Design the output member of a 20:1 reducer: it holds three planets and drives a belt hub. Zero is the mounting face, plus is outward.

- Hub: 16 mm bore with 1 mm chamfers, 5 mm keyway, 24 mm long, clamped by an M5 end screw. It must clear a pilot 1.5 mm high.
- Loads: 30 N·m, reversing; 350 N across at +14.5 mm; 300 N inward.
- Two 20 mm bearings with a spacer between their inner rings, together from −17.83 to −0.37 mm; a 0.2 mm shim and a 1.2 mm snap ring hold them. The rear outer ring ends at −17.9 mm.
- Planets: 14.25 mm across, 12 mm wide, 11.25 mm off the axis, with a 0.3 mm washer on each side, on pins with 5 mm ends. A separate plate holds the pins' rear ends and passes on up to 15 N·m.
- Central sun: 10.25 mm across, ending at −21.6 mm.
- The surrounding ring's teeth leave 35 mm.
- 1,500 a year.

A shaft joined to a separate carrier would need a joint for 30 N·m in very little length, so both are one piece of 42CrMo4, turned on a centre, milled, and ground on the journals.

The hub seats at +2.5 mm, 1 mm clear of the pilot. The shaft ends at +26 mm, so the 24 mm hub stands 0.5 mm proud and the end screw clamps it. Even on the 13 mm circle under the keyway, torsion is only 16 × 30 N·m / (π × 13³ mm³) = 70 MPa.

A 23 mm shoulder, 0.4 mm long, stops the rear inner ring and keeps the carrier off the outer one. The carrier is 34 mm across. Three slots, 15.25 mm wide, take the planets and leave three posts between them.

The plate's 15 N·m is more than its M2.5 screws hold by friction, so each post also has a dowel hole. Pin and dowel holes are reamed together with the plate, so that the planets share the load.

CAD program (build123d, mm):

```python
"""Output shaft."""

from math import cos, radians, sin, tan
from typing import NamedTuple
from build123d import *

SHAFT_D, SHAFT_L, SHAFT_FILLET = 15.99, 26, 0.8  # 16 h7
SHOULDER_H = 2.5  # a hub seats here, 1 mm clear of the pilot
KEY_L = 16
KEY_AT = 14.5
KEYWAY_W = 4.98
KEYWAY_DEPTH = 3
END_CENTRE = 7.5  # 60 degree centre at the shaft's tapped end
LEAD, EDGE = 0.3, 0.2  # lead-in chamfers; countersinks of threads and pin holes


class Thread(NamedTuple):
    d: float
    pitch: float
    depth: float

    @property
    def drill(self):
        return round(self.d - self.pitch, 2)

    @property
    def drilled(self):
        return self.depth + 1.6 * self.pitch


class Screw(NamedTuple):
    d: float
    length: float
    head: float
    key: float
    hole: float
    seat: float


class Bearing(NamedTuple):
    bore: float
    outside: float
    width: float
    inner: float  # outside of the inner ring
    outer: float  # bore of the outer ring


class SnapRing(NamedTuple):
    bore: float
    outside: float
    thick: float
    gap: float


class Stage(NamedTuple):
    sun: int
    planet: int
    width: float
    pin: float
    neck: float  # the pin's two ends
    bore: float  # needle race in the planet
    needles: int
    needle_l: float
    washer: float
    web: float  # carrier in front of the planets
    plate: float  # carrier plate behind them
    middle: float  # room for the sun
    screw: Screw
    thread: Thread
    aside: float = 0  # angle of the screws from the posts' middles, where dowels stand beside them

    @property
    def orbit(self):
        return MODULE * (self.sun + self.planet) / 2

    @property
    def window(self):
        return self.width + 2 * WASHER_T + PLANET_PLAY

    @property
    def pin_stations(self):
        """From the pin's rear end: its rear shoulder, its front shoulder and its front end."""
        rear = self.plate - PIN_SUNK + PIN_PLAY
        front = rear + self.window - PIN_PLAY
        return rear, front, front + self.web - PIN_SUNK

    @property
    def stack(self):
        """Plate, window and web: the way of the reamer through a carrier with its plate screwed on."""
        return self.plate + self.window + self.web

    @property
    def screw_angles(self):
        clocked, *others = [a + self.aside for a in POST_ANGLES]
        return [clocked + PLATE_CLOCKING, *others]

    @property
    def pocket(self):
        return self.planet_tip + 2 * POCKET_ROOM

    @property
    def sun_tip(self):
        return MODULE * (self.sun + 2 + 2 * SHIFT)

    @property
    def planet_tip(self):
        return MODULE * (self.planet + 2 - 2 * SHIFT)

    @property
    def race(self):
        """The pin's middle, on which the needles run."""
        return self.pin - RACE_PLAY

    @property
    def ratio(self):
        return 1 + RING_TEETH / self.sun


END_THREAD = Thread(5, 0.8, 14)
BEARING_PRESS = 0.005
RELIEF_W, RELIEF = 1.1, 0.4  # grinding undercuts
REAM_STOCK, OVERRUN, DRILL_POINT = 0.2, 0.5, 140  # a drill goes ahead of each reamer
MODULE = 0.5
PLANETS = 3
SHIFT = 0.25  # profile shift in modules: outward on the suns, inward on planets and ring
RING_TEETH = 72
SECOND = Stage(sun=18, planet=27, width=12, pin=6.3, neck=5, bore=9.3, needles=16, needle_l=11.8, washer=11.5, web=3, plate=2.1, middle=14.5,
               screw=Screw(d=2.5, length=8, head=5.6, key=1.5, hole=2.7, seat=5.9), thread=Thread(2.5, 0.45, 6.8), aside=8)
CARRIER_D, POST_CIRCLE, POCKET_ROOM = 34, 26, 0.5
PLANET_ANGLES = [90 + 360 / PLANETS * k for k in range(PLANETS)]
POST_ANGLES = [a + 180 / PLANETS for a in PLANET_ANGLES]
PLATE_CLOCKING = 3  # one screw of each carrier plate stands off by this angle, so that the plate goes back only as it was reamed
POST_DOWEL_D, POST_DOWEL_L, POST_DOWEL_ROOM = 2.5, 8, 0.35  # ISO 8734 dowels pass the second plate's share of the torque to the posts
POST_DOWEL_CIRCLE, POST_DOWEL_ASIDE, POST_DOWEL_PRESS = 27.5, 14, 0.02  # their holes are reamed under size through plate and post
POST_DOWEL_ANGLES = [a - POST_DOWEL_ASIDE for a in POST_ANGLES]
WASHER_T = 0.3
PLANET_PLAY = 0.15
PIN_PLAY, PIN_SUNK = 0.1, 0.15  # a pin's shoulders are shut in between web and plate, and its ends lie under their faces
RACE_PLAY = 0.01
FRONT_BEARING, BEARING_SUNK = Bearing(20, 37, 9, 26, 32), 0.3
REAR_BEARING = Bearing(20, 32, 7, 23.8, 28.6)  # 6804-2RS; its contact seals keep the grease in
PRELOAD = 0.07  # each inner ring is drawn in by its end play and 0.02 more, about 250 N
RIB_T = 1.6
ABUT_D = 23
ABUT_H = 0.4
SHAFT_RING, SHAFT_GROOVE_W = SnapRing(19.4, 22.9, 1.2, 2), 1.3  # SW 20
SHIM_T = 0.2
Z_RIB = -BEARING_SUNK - FRONT_BEARING.width
Z_REAR_BEARING = Z_RIB - RIB_T - REAR_BEARING.width
Z_ABUT = Z_REAR_BEARING + PRELOAD
Z_SHIM = -BEARING_SUNK - PRELOAD
Z_WEB_2 = Z_ABUT - ABUT_H - SECOND.web
SHAFT_GROOVE_AT = Z_SHIM + SHIM_T + SHAFT_RING.thick - SHAFT_GROOVE_W
JOURNAL_D = FRONT_BEARING.bore + BEARING_PRESS
POST_DOWEL_HOLE = POST_DOWEL_D - POST_DOWEL_PRESS
POST_DOWEL_REAMED = PIN_SUNK + POST_DOWEL_L + POST_DOWEL_ROOM  # from the plate's outer face


def polar(radius, angle):
    return radius * cos(radians(angle)), radius * sin(radians(angle))


def section(*corners):
    """Half section of a turned piece, from corners (diameter, z) or (diameter, z, chamfer)."""
    with BuildSketch(Plane.XZ) as sketch:
        Polygon(*[(d / 2, z) for d, z, *_ in corners], align=None)
        for d, z, *cut in corners:
            if cut:
                chamfer(sketch.vertices().sort_by_distance((d / 2, z))[0], cut[0])
    return sketch.sketch


def point_h(d):
    return d / 2 / tan(radians(DRILL_POINT / 2))


def tapped_hole(thread):
    """A blind tapped hole with its countersink and drill point, mouth at z = 0."""
    with BuildPart() as hole:
        revolve(section((0, 0), (thread.d + EDGE, 0), (thread.d, -EDGE / 2), (thread.d, -thread.depth), (thread.drill, -thread.depth),
                        (thread.drill, -thread.drilled), (0, -thread.drilled - point_h(thread.drill))), Axis.Z)
    return hole.part


def post_dowel_hole():
    """A post's part of the blind hole that is drilled and reamed through the plate, mouth at z = 0."""
    drill, reamed = POST_DOWEL_D - REAM_STOCK, POST_DOWEL_REAMED - SECOND.plate
    with BuildPart() as hole:
        revolve(section((0, 0), (POST_DOWEL_HOLE, 0), (POST_DOWEL_HOLE, -reamed), (drill, -reamed), (drill, -reamed - OVERRUN),
                        (0, -reamed - OVERRUN - point_h(drill))), Axis.Z)
    return hole.part


def on_face(z, radius, angles, rear=False):
    """Places on a circle in the face at z; on a rear face they look toward -z."""
    return [Pos(*polar(radius, a), z) * Rot(180 * rear, 0, 0) for a in angles]


def windows(stage, z):
    """Room for the planets and the sun; three posts remain between them."""
    with BuildSketch(Plane.XY.offset(z)) as sketch:
        with PolarLocations(stage.orbit + CARRIER_D / 4, PLANETS, PLANET_ANGLES[0]):
            SlotCenterToCenter(CARRIER_D / 2, stage.pocket)
        Circle(stage.middle / 2)
    return sketch.sketch


web, end, groove = Z_WEB_2 + SECOND.web, Z_WEB_2 - SECOND.window, SHAFT_GROOVE_AT
with BuildPart() as shaft:
    revolve(section((0, SHAFT_L), (SHAFT_D, SHAFT_L, LEAD), (SHAFT_D, SHOULDER_H), (JOURNAL_D, SHOULDER_H, LEAD),
                    (JOURNAL_D, groove + SHAFT_GROOVE_W), (SHAFT_RING.bore, groove + SHAFT_GROOVE_W), (SHAFT_RING.bore, groove), (JOURNAL_D, groove),
                    (JOURNAL_D, Z_ABUT + RELIEF_W), (JOURNAL_D - RELIEF, Z_ABUT + RELIEF_W), (JOURNAL_D - RELIEF, Z_ABUT),
                    (ABUT_D, Z_ABUT), (ABUT_D, web), (CARRIER_D, web, LEAD), (CARRIER_D, end, LEAD), (0, end)), Axis.Z)
    fillet(shaft.edges().filter_by_position(Axis.Z, SHOULDER_H, SHOULDER_H).filter_by(GeomType.CIRCLE).sort_by(SortBy.RADIUS)[0], SHAFT_FILLET)
    with BuildSketch(Plane((0, SHAFT_D / 2, KEY_AT), x_dir=(0, 0, 1), z_dir=(0, 1, 0))):
        SlotCenterToCenter(KEY_L, KEYWAY_W)
    extrude(amount=-KEYWAY_DEPTH, mode=Mode.SUBTRACT)
    with Locations((0, 0, SHAFT_L)):
        add(tapped_hole(END_THREAD), mode=Mode.SUBTRACT)
        CounterSinkHole(END_THREAD.d / 2, END_CENTRE / 2, END_THREAD.d, 60)
    # The second carrier is one piece with the shaft
    extrude(windows(SECOND, end), SECOND.window, mode=Mode.SUBTRACT)
    with Locations(on_face(Z_WEB_2, SECOND.orbit, PLANET_ANGLES, rear=True)):
        CounterSinkHole(SECOND.neck / 2, SECOND.neck / 2 + EDGE, SECOND.web, 90)
        Hole((SECOND.neck - REAM_STOCK) / 2, SECOND.web + OVERRUN)
    with Locations(on_face(end, POST_CIRCLE / 2, SECOND.screw_angles, rear=True)):
        add(tapped_hole(SECOND.thread), mode=Mode.SUBTRACT)
    with Locations(on_face(end, POST_DOWEL_CIRCLE / 2, POST_DOWEL_ANGLES, rear=True)):
        add(post_dowel_hole(), mode=Mode.SUBTRACT)

result = shaft.part
```
